- A drain door in the rear wall of a pool robot's hull. Suction inside must shut it; when the robot is lifted, the water inside must push it open.
- All sizes in mm from the pivot axis, which lies across the hull near the top of the opening.
- Opening: sill 41.5 below the axis, 126 wide there, lower corners R18, sides leaning out 2° upward.
- Seat: a U in the plane of the axis, reaching 3 inside the opening's edge. Its arms lean 0.3 into the hull toward the top and end 2.2 below the axis.
- Bearings: slots 4 wide, open at the top, in cheeks from 64.4 to 67 either side of the middle. Another part closes them later, and the gap over the door; it reaches down to 2 above the axis.
- The hull's outer face bulges from about 4 behind the axis at the sill to about 14 near the top; the door should continue it.
- Free swing: 14° outward.
- Pool water, sun. 20,000 needed yearly.

Hanging from its top edge, the door needs no spring: suction pulls it onto the seat and water pushes it off. At 14° the lower edge opens by 41 x sin 14° = 10 mm.

The edge keeps 0.7 mm to the opening, so it still laps the seat by 2.3. Below the pivots the inner face is flat and seals on the U; the pivots' play of 0.2 lets it follow the leaning arms to about 0.1. A solid block out to the hull's curved face would be up to 14 mm thick and would sink in moulding. So I make a tray: a 2 mm web, a 2.2 mm rim (4.2 at its root along the top, where a sink would lie above the seat), and six upright ribs at 20 mm pitch cut to the hull's curve. The ribs are 1.2 mm thick at the web, 60 % of its 2 mm: at 2.8 mm they would be thicker than the web itself and would sink into the sealing face. Their draft of 1° a side leaves 0.8 mm at the tips of the deepest.

The pivots are the ends of a moulded-on rod, 3.6 across in the 4 mm slots, and drop in from above. The rod runs along the whole top, stands 1.8 mm out of the inner face and clears the seat's arms by 0.4. ASA stands the sun. The mould parts on the flat face through the pivots' middle, so no slide is needed.

CAD program (CadQuery, mm):

```python
"""Vent door. x (u) runs forward, y to the left, z (h) up; the pivot axis lies at x = -179.8, z = -1."""

import math
import cadquery as cq


def lean(length, angle):
    return length * math.tan(math.radians(angle))


VENT_HALF = 63
VENT_SILL = -42.5
VENT_R = 18
VENT_DRAFT = 2
DOOR_U = -179.8
DOOR_T = 2
DOOR_PIN = 3.6
DOOR_GAP = 0.7
DOOR_AXIS = (DOOR_U, -1)
RIBS, RIB_PITCH, RIB_T = 6, 20, 0.8  # thickness at the deepest tips; 0.4 more at the web, thin enough not to sink its sealing face


def notch_outline(u, grow, top, offset=0):
    """The U of the rear vent in the plane at u, with all its sides moved outward by offset."""
    draft = math.radians(VENT_DRAFT)
    half = VENT_HALF + grow + offset * (1 / math.cos(draft) - math.tan(draft))
    sill = VENT_SILL - grow - offset
    top = top + offset
    wide = half + lean(top - sill, VENT_DRAFT)
    points = [(-half, sill), (half, sill), (wide, top), (-wide, top)]
    outline = cq.Wire.makePolygon([cq.Vector(u, y, h) for y, h in points], close=True)
    corners = [v for v in outline.Vertices() if v.Z < sill + 1]
    return outline.fillet2D(VENT_R + grow + offset, corners)


def vent_notch(grow, u, top, taper, depth=18):
    """The U of the rear vent, drawn rearward from u; a positive taper narrows it."""
    outlines = [
        notch_outline(u, grow, top),
        notch_outline(u - depth, grow, top, -lean(depth, taper)),
    ]
    return cq.Workplane(obj=cq.Solid.makeLoft(outlines, True))


back = DOOR_U - DOOR_T

# A tray whose rim and ribs follow the hull's rear wall; all of it is drawn rearward
door = vent_notch(-DOOR_GAP, DOOR_U, 0.6, 1)

pocket = vent_notch(-DOOR_GAP - 2.2, back, -3.6, -1)
root = (RIB_T + 0.4) / 2
tip = root - lean(19, 1)
rib = (
    cq.Workplane("XY", origin=(0, 0, -60))
    .polyline([(back, -root), (back, root), (back - 19, tip), (back - 19, -tip)])
    .close()
    .extrude(120)
)
for i in range(RIBS):
    pocket = pocket.cut(rib.translate((0, (i - (RIBS - 1) / 2) * RIB_PITCH, 0)))

wall = [(-170, 2), (back - 1, 0.8), (-193.5, -2.2), (-193.5, -6), (-188, -14), (-186, -22), (-183.3, VENT_SILL - 1), (-170, VENT_SILL - 1)]
hull = (
    cq.Workplane("XZ", origin=(0, 80, 0))
    .polyline(wall)
    .close()
    .extrude(160)
    .edges(cq.selectors.NearestToPointSelector((wall[4][0], 0, wall[4][1])))
    .fillet(12)
)

pin = (
    cq.Workplane("XZ", origin=(DOOR_AXIS[0], VENT_HALF + 4.5, DOOR_AXIS[1]))
    .circle(DOOR_PIN / 2)
    .extrude(2 * (VENT_HALF + 4.5))
)

result = door.cut(pocket).intersect(hull).union(pin)
```
